A key in the front of a tool cabinet has to raise and lower a lock bar at the back. This part links the two. Distances run back from the cabinet's front face; heights are from the lock's axis.

- Drive: a slot 10.4 x 2.4 mm in a 1.2 mm plate, 35.4 mm back, centred on the axis. Unlocked, its right end is tilted up 15 degrees. It turns 90 degrees clockwise to lock. A screw head ends 27 mm back.
- Bearings: round-footed windows of 2.8 mm radius in thin webs, the last one 330 mm back. Above the foot they widen by 15 degrees to either side and end 13.9 mm up; the part goes in through them.
- Bar: hangs by a window edge 381 mm back, 13.6 mm up when unlocked and 5.5 mm up when locked. It weighs 10 N; allow 40 N if someone pulls a drawer while turning the key. Its weight must hold the unlocked position.
- Back panel: 404.4 mm back.
- Goes in through a 19.4 mm hole with upright flats 16.4 mm apart.

The bar hangs 51 mm behind the last bearing, so 40 N bends the rod with 2.04 N·m. In 5 mm wire that is 2,040 / 12.3 = 166 MPa, which S355 carries with room to spare.

A crank of 11.5 mm meets both bar heights: it leans 15 degrees past upright when unlocked and 75 degrees the other way when locked. Past upright, the bar's weight pushes the lock onto its stop. Crank and wire together stand 16.5 mm high, so they pass the hole. Leaning 15 degrees they stand 16.1 mm high and pass the windows, which are 16.7 mm high.

The front end is hammered to 10 x 2 mm over 14 mm, which keeps the wire's cross-section and needs no welded key. The flat lies square to the crank, so the slot's tilt sets the lean. The bends have a centreline radius of 7.5 mm, 1.5 diameters. The rod ends 3 mm short of the back panel. I zinc plate it, because powder coat would take up part of the play in the bearings.

The model, in CadQuery:

```python
"""Lock rod. Runs along y from its hammered end; the crank stands up.

y = 0 is 29 mm behind the cabinet's front face, z = 0 the lock's axis.
In the cabinet, unlocked, the crank leans 15 degrees to the left.
"""

import math

import cadquery as cq

D = 406
T = 0.8
BACK_Y = D - 2 * T  # inside face of the back
LOCK_L = 22
CAM_Y = LOCK_L + 1.6
CAM_T = 1.2
SCREW_HEAD = 2.2
ROD_D, ROD_R, ROD_FLAT, CRANK, CRANK_Y = 5, 7.5, 14, 11.5, 331
ROD_Y, ROD_END = CAM_Y + CAM_T + SCREW_HEAD + 2, BACK_Y - 3

r, neck = ROD_D / 2, ROD_FLAT + 1.2 * ROD_D

# hammered end: a round blank, flattened above and below
blank = (
    cq.Workplane("XY")
    .polyline([(0, 0), (2 * r, 0), (2 * r, ROD_FLAT), (r, neck), (0, neck)])
    .close()
    .revolve(360, (0, 0, 0), (0, 1, 0))
)
flat = (
    cq.Workplane("YZ")
    .polyline([
        (0, -0.4 * r), (0, 0.4 * r), (ROD_FLAT, 0.4 * r),
        (neck, r + 0.05), (neck, -r - 0.05), (ROD_FLAT, -0.4 * r),
    ])
    .close()
    .extrude(ROD_D + 1, both=True)
)

# the crank rises at 45 degrees, with bends of radius ROD_R
bend = ROD_R * math.tan(math.radians(22.5))  # from corner to tangent point
rise = bend * math.sqrt(0.5)
path = (
    cq.Workplane("YZ")
    .moveTo(neck, 0)
    .lineTo(CRANK_Y - bend, 0)
    .tangentArcPoint((CRANK_Y + rise, rise), relative=False)
    .lineTo(CRANK_Y + CRANK - rise, CRANK - rise)
    .tangentArcPoint((CRANK_Y + CRANK + bend, CRANK), relative=False)
    .lineTo(ROD_END - ROD_Y, CRANK)
)
shank = cq.Workplane("XZ", origin=(0, neck, 0)).circle(r).sweep(path)

result = blank.intersect(flat).union(shank)
```
